A stepper motor drives a toothed belt at the end of an aluminium chassis beam. This part holds the motor to the beam. Datum: the motor's axis and front face; x toward the beam, z up, in mm.

- NEMA 17 motor: 42.3 square, M3 on 31 x 31, pilot 22 in diameter and 2 high.
- The beam offers a flat seat in the plane of the motor's face, x 35 to 93, z -47 to -8. It may be drilled up to 11 deep.
- The belt runs toward +x, 14.8 ahead of the motor's face. Its lower run is 6.7 below the axis.
- The belt pulls with 100 N in total.
- The axis must keep its height within 0.15, also after the motor has been changed.
- Dry, inside a housing.
- Quantity: 400 a year.

Motor face and beam seat share one plane, so a flat plate does the job: 3.04 mm DC01, laser-cut and zinc-plated. The belt pulls 13 mm ahead of the plate's middle, which bends it with 1.3 N m. The neck between motor and arm is 19 mm wide, less 3.4 mm for a motor screw's hole, and bears about 55 MPa.

Height is the harder demand. Two M4 screws, 26 mm apart in 4.5 mm holes, would let the axis wander by about 1.2 mm. So two 3 mm dowels, 44 mm apart, place the plate and the screws only clamp it. One dowel hole is reamed to 3.03 and places it; the other, reamed to 3.1, only stops it from turning. At the axis, the plate then keeps within 0.076 mm. The play of the motor's pilot comes on top, so the pilot's hole is bored to 22.05, in one clamping with both dowel holes. That gives 0.076 + 0.025 = 0.10 mm, and leaves 0.05 for the pilot's own tolerance. With easier holes, 3.2 for the second dowel and 22.3 for the pilot, the axis could be off by 0.12 + 0.15 = 0.27 mm and would miss the 0.15. The dowels also take the belt's moment: 100 N x 28 mm / 44 mm = 64 N each.

The arm is 22 mm wide, its top 17 mm below the axis, clear of the lower belt run.

The part in CadQuery (millimetres):

```python
"""Motor plate. Two dowels in the chassis beam hold its height at the motor's axis within 0.15 mm, and take the belt's pull.
Origin and x are the brief's, but here y points up, and z ahead, away from the motor's face."""

import cadquery as cq

CLEARANCE = {2: 2.4, 2.5: 2.9, 3: 3.4, 4: 4.5, 5: 5.5}
SLIP = 0.03
EASY = 0.1
PLATE = 3.04
MOTOR_ARM_Y, MOTOR_ARM_W, MOTOR_ARM_END, MOTOR_SCREW_XS, MOTOR_DOWEL_XS = -28, 22, 92, (50, 76), (41, 85)  # the motor plate's arm, from the motor's axis
MOTOR_HOLES = 31
MOTOR_PILOT = 22

low, high = MOTOR_ARM_Y - MOTOR_ARM_W / 2, MOTOR_ARM_Y + MOTOR_ARM_W / 2
plate = (
    cq.Workplane("XY")
    .polyline([(-21, -21), (6, -21), (24, low), (MOTOR_ARM_END, low), (MOTOR_ARM_END, high), (29, high), (21, -9), (21, 21), (-21, 21)])
    .close()
    .extrude(PLATE)
    .edges("|Z")
    .fillet(3)
)
plate = (
    plate.faces(">Z")
    .workplane(origin=(0, 0, PLATE))
    .hole(MOTOR_PILOT + 0.05)  # bored in one clamping with the dowel holes, as it places the motor
    .rarray(MOTOR_HOLES, MOTOR_HOLES, 2, 2)
    .hole(CLEARANCE[3])
    .pushPoints([(x, MOTOR_ARM_Y) for x in MOTOR_SCREW_XS])
    .hole(CLEARANCE[4])
)
for x, fit in zip(MOTOR_DOWEL_XS, (SLIP, EASY)):  # one places the plate, the other clocks it
    d, lead = 3 + fit, 0.3
    plate = plate.faces("<Z").workplane(origin=(x, MOTOR_ARM_Y, 0)).cskHole(d, d + 2 * lead, 90)

result = plate
```
